- One ring at each end of a plastic lead screw nut carries the thrust from the plastic to the steel sleeve round it.
- Datum: the nut's flat end face and the screw axis.
- Nut end face: 20.2 mm inside, 30.8 mm outside.
- Sleeve: bored to 33 mm at its end. Its 1.5 mm lip is curled inward over the ring after assembly, to a 5 mm outside radius; the bore's depth can follow the ring.
- Screw: 19 mm across, turns inside the ring without touching.
- Thrust: 4.45 kN, 7 kN at stall, away from the nut.
- Grease from the thread, some dust.
- 100,000 rings a year, two per actuator.

The curled lip touches only the outer part of the nut's end, and the plastic should be loaded over all of it. So the ring is flat toward the nut and covers the whole face: 4,450 N / 425 mm² = 10.5 MPa, or 16.5 at stall.

On the other side its outer corner is rounded to 3.45 mm, to lie inside the lip's 3.5 mm inner radius. A thickness of 4 mm holds that radius and leaves a short straight edge to centre the ring in the bore. The outside is 32.9 mm, a slip fit in 33. The 20.2 mm bore stays 0.6 mm clear of the screw all round.

At 100,000 a year a plain ring like this suits cold heading: formed from C10C wire, the web pierced out, then blackened. No turning is needed.

CAD program (FreeCAD, mm):

```python
"""Nut ring."""

import FreeCAD as App
import Part
from FreeCAD import Vector

SLEEVE_D = 36
CURL_R = 5
SLEEVE_LIP = 1.5                        # each end is bored to this wall, and curled over a steel ring that sits on the step
RING_BORE, RING_THICK = 20.2, 4         # the rings spread the load over the insert's whole end: 425 mm2, 10.5 MPa at the rating

RING_D, RING_CORNER = SLEEVE_D - 2 * SLEEVE_LIP - 0.1, CURL_R - SLEEVE_LIP - 0.05


def make_nut_ring():
    """Flat toward the insert, and rounded to the sleeve's curl"""
    ring = Part.makeCylinder(RING_D / 2, RING_THICK)
    top_edge = [e for e in ring.Edges if isinstance(e.Curve, Part.Circle) and e.CenterOfMass.z > RING_THICK / 2]
    ring = ring.makeFillet(RING_CORNER, top_edge)
    bore = Part.makeCylinder(RING_BORE / 2, RING_THICK + 2, Vector(0, 0, -1))
    return ring.cut(bore)


result = make_nut_ring()
Part.show(result)
```
